- Reaches forward over a robot's deck and guides the pipetting head along it.
- Datum: seat of the guide rail, on its axis, at the arm's rear end; x right toward the head, y forward, z up, in mm.
- Rail: 42 wide, 240 long, M4 screws in pairs 23 apart, every 40 from y 21.5 to 221.5. Its carriage is 60 wide and 16 high.
- A drive screw runs at x 15, z 46; its motor is 28 square, and its mounting plate hangs from above by M3 screws at x 5 and 25, y 36.
- Rear plate and front cap: M4 screws at x 0 and 20, z -35 and 77. Length between them: 243.
- A brace below: M4 at x 24, y 31 and 76. On top, four M3: cable chain at x 7, y 50 and 58; ties at x 7, y 26 and at x 25.5, y 6.5.
- Load: 120 N upward at x 66, y 225.
- Room: x from -20 to 31, where the head's plate passes; z -60 to 90.
- Needed: 100 a year, 24.3 m in all, plus saw cuts.

Rail, screw and motor all lie lengthwise, so a constant section suits them: a channel open toward the head, extruded in 6063-T6, sawn, with its ends milled square.

The inside is 104 mm high and 30 mm deep. The 60 mm carriage runs 1 mm above the lower flange, with the screw over it. The flanges are 8 mm thick, which leaves 2 mm of metal on each side of the M4 threads in the ends. The web is 6 mm and takes the rail's screws.

Outside it measures 36 x 120 mm. Bending is slight: 27 N·m / 39,500 mm³ = 0.7 MPa. An open channel is soft in twist, however; this load can turn its front by up to 0.25°, which has to be measured.

Twelve shallow grooves, 2 mm wide and 1 mm deep, run along the outer face. All cross holes are drilled and tapped in a jig.

CAD program (FreeCAD, mm):

```python
"""Arm. Ribbed channel, open toward the head; the Y rail and screw lie inside.

Drawn in the machine's coordinates: the brief's datum lies at (-190, 276, 289), and y runs to the rear, against the brief's y.
"""

import FreeCAD as App
import Part
from FreeCAD import Vector

WAY = {"+X": (1, 0, 0), "-X": (-1, 0, 0), "+Y": (0, 1, 0), "-Y": (0, -1, 0), "+Z": (0, 0, 1), "-Z": (0, 0, -1)}
PITCH = {2.5: 0.45, 3: 0.5, 4: 0.7, 5: 0.8, 6: 1, 8: 1.25, 10: 1.5}  # ISO metric coarse threads
CLEAR = {2.5: 2.9, 3: 3.4, 4: 4.5, 5: 5.5, 6: 6.6}  # ISO 273 clearance holes


def grid(firsts, seconds):
    return [(a, b) for a in firsts for b in seconds]


def about(middle, width):
    return middle - width / 2, middle + width / 2


def row(middle, pitch, count):
    return [middle + pitch * (k - (count - 1) / 2) for k in range(count)]


def on(side, level, spots):
    """Places on a face that looks toward side; each spot gives the two other coordinates."""
    k = "XYZ".index(side[1])
    return [(Vector(*s[:k], level, *s[k:]), Vector(*WAY[side])) for s in spots]


SADDLE_Y = (276, 284)
KNEE_BOLTS = grid([-166], (200, 245))
ARM_X, ARM_Y, ARM_Z, WEB_X, FLANGE = (-196, -160), (33, SADDLE_Y[0]), (250, 370), -190, 8
ARM_GROOVES = row(331, 4.5, 8) + row(265, 4.5, 3) + [355]
ARM_SCREWS = grid((-190, -170), (ARM_Z[0] + FLANGE / 2, ARM_Z[1] - FLANGE / 2))
Y_RAIL = (sum(ARM_Y) / 2, 289)
Y_RAIL_SCREWS = grid(row(Y_RAIL[0], 40, 6), about(Y_RAIL[1], 23))
Y_MOUNT = (237, 243)
Y_MOUNT_SCREWS = grid((-185, -165), [sum(Y_MOUNT) / 2])
CHAIN_HOLES = grid((6, 14), [0])
Y_CHAIN = (-183, 232, ARM_Z[1])
ARM_TIES = [(-164.5, 269.5), (Y_CHAIN[0], Y_CHAIN[1] + 18)]


def block(x, y, z):
    return Part.makeBox(x[1] - x[0], y[1] - y[0], z[1] - z[0], Vector(x[0], y[0], z[0]))


def drill(shape, places, d, depth):
    return shape.cut([Part.makeCylinder(d / 2, depth, point, way * -1) for point, way in places])


def tap(shape, places, d, depth):
    """A blind thread, with its core hole two pitches deeper."""
    shape = drill(shape, places, d, depth)
    return drill(shape, places, d - PITCH[d], depth + 2 * PITCH[d])


arm = block(ARM_X, ARM_Y, ARM_Z)
arm = arm.cut(block((WEB_X, ARM_X[1]), ARM_Y, (ARM_Z[0] + FLANGE, ARM_Z[1] - FLANGE)))
arm = arm.cut([block(about(ARM_X[0], 2), ARM_Y, about(z, 2)) for z in ARM_GROOVES])
arm = drill(arm, on("+X", WEB_X, Y_RAIL_SCREWS), 4, WEB_X - ARM_X[0])
arm = drill(arm, on("+Z", ARM_Z[1], Y_MOUNT_SCREWS), CLEAR[3], FLANGE)
arm = drill(arm, on("+Z", ARM_Z[1], [(Y_CHAIN[0], Y_CHAIN[1] - h) for h, _ in CHAIN_HOLES] + ARM_TIES), 3, FLANGE)
arm = drill(arm, on("-Z", ARM_Z[0], KNEE_BOLTS), 4, FLANGE)
arm = tap(arm, on("-Y", ARM_Y[0], ARM_SCREWS) + on("+Y", ARM_Y[1], ARM_SCREWS), 4, 10)

result = arm
Part.show(result)
```
